The motor plate of a robot's lift slides on an aluminium base to tighten a chain. An M6 x 45 screw, threaded to the head, pushes it, and this part is the screw's abutment.

Datum: the base's top face, and the front face of the plate's upright tab where it stands with a new chain. The screw meets the tab 18 mm above the base, on the centre line, and must push it 25 mm rearward. The chain pushes back with up to 700 N if the plate's own clamps are loose. A lock nut, 10 mm across flats and 5.2 thick, secures the screw on the side away from the tab, and a spanner must reach it.

The base is solid from the tab to 52 mm ahead of it, 12.7 mm thick, and can be tapped where you like. Dry, indoors. One for each robot, 200 a year.

An abutment with one foot and one upright is a piece of angle, so it is sawn from 25.4 x 25.4 x 4.76 steel angle, drilled, tapped and zinc plated. It needs no folding or welding.

The upright leg carries the M6 thread 18 mm up. At 700 N it bends over the foot with a 13.2 mm lever: 700 x 13.2/227 mm³ = 41 MPa over its 60 mm length.

The upright stands 8 mm ahead of the tab. With the nut on its far side, 27 mm of the 45 mm screw is left for the 25 mm of travel. The foot points away from the tab and ends 33 mm ahead of it, on solid base. Its two 6.6 mm holes lie 18 mm to either side, so the fixing screws' heads stay clear of the lock nut and its spanner.

The part in CadQuery (millimetres):

```python
"""Jack bracket. Equal angle with its heel on the x axis; the upright leg is tapped for the jack screw.

The origin lies on the base's top face, 8 mm ahead of the tab; +y points away from the tab.
"""

import cadquery as cq

CLEAR = {3: 3.4, 4: 4.5, 5: 5.5, 6: 6.6, 8: 9, 10: 11}  # clearance holes, ISO 273 medium
LEDGE_LEG = 25.4
LEDGE_WALL = 4.76
JACK_Z = 18
JACK_BRACKET_L = 60
JACK_HOLES = [(-18, -16), (18, -16)]

bracket = (
    cq.Workplane("YZ")
    .polyline(
        [
            (0, 0),
            (LEDGE_LEG, 0),
            (LEDGE_LEG, LEDGE_WALL),
            (LEDGE_WALL, LEDGE_WALL),
            (LEDGE_WALL, LEDGE_LEG),
            (0, LEDGE_LEG),
        ]
    )
    .close()
    .extrude(JACK_BRACKET_L / 2, both=True)
)
bracket = bracket.cut(
    cq.Workplane("XY")
    .pushPoints([(x, -y) for x, y in JACK_HOLES])
    .circle(CLEAR[6] / 2)
    .extrude(LEDGE_WALL)
)
bracket = bracket.cut(
    cq.Workplane("XZ").center(0, JACK_Z).circle(6 / 2).extrude(-LEDGE_WALL)
)

result = bracket
```
